A robot's plastic side covers stand well outside its welded aluminium frame. Design the arm that carries one cover screw out to them. One design should serve all twelve places on the robot, which makes 36 a year.

Take the outer face of the frame's 40 mm square tubes as zero. The tube's sides are free, and the arm points straight out. Its tip must stand at 114, 145, 147, 148, 154 or 157 mm, depending on the place. Behind the tube, 40 mm are free at the 114 mm places and 6 mm at the others.

At the tip, an M5 × 16 screw comes from outside through 3 mm of cover and a rubber washer, 20 mm across and 3 mm thick. The cover slants by up to 2°, which the washer takes up.

Someone leaning on a cover puts 200 N downward on a tip. The arms sit behind covers but may get damp.

Six different reaches would mean six lengths, unless the arm can slide across the tube before it is welded. So this is a plain 20 × 20 mm bar, 190 mm long, lapped across the tube's side. At the longest reach, 157 mm, 33 mm still lies on the tube. At the shortest, the spare length runs on inward.

It is 6061-T6, to weld to the frame. The only work is sawing and one M5 thread in the end, 14 mm deep for the 10 mm of screw that arrives.

The 20 mm section gives the washer a seat of its own width. At 157 mm, 200 N makes 31 N m, or 24 MPa over a modulus of 1,333 mm³. A 12 mm bar would see 109 MPa right beside the weld, where the alloy has softened.

The part in FreeCAD (millimetres):

```python
"""Outrigger. Drawn along Z with its tip, not the tube's face, at z = 0; the frame lies toward -Z."""

import FreeCAD as App
import Part
from FreeCAD import Vector

OUTRIGGER = 20
OUTRIGGER_L = 190

bar = Part.makeBox(OUTRIGGER, OUTRIGGER, OUTRIGGER_L, Vector(-OUTRIGGER / 2, -OUTRIGGER / 2, -OUTRIGGER_L))
bar = bar.cut(Part.makeCylinder(5 / 2, 14, Vector(0, 0, -14)))

result = bar
Part.show(result)
```
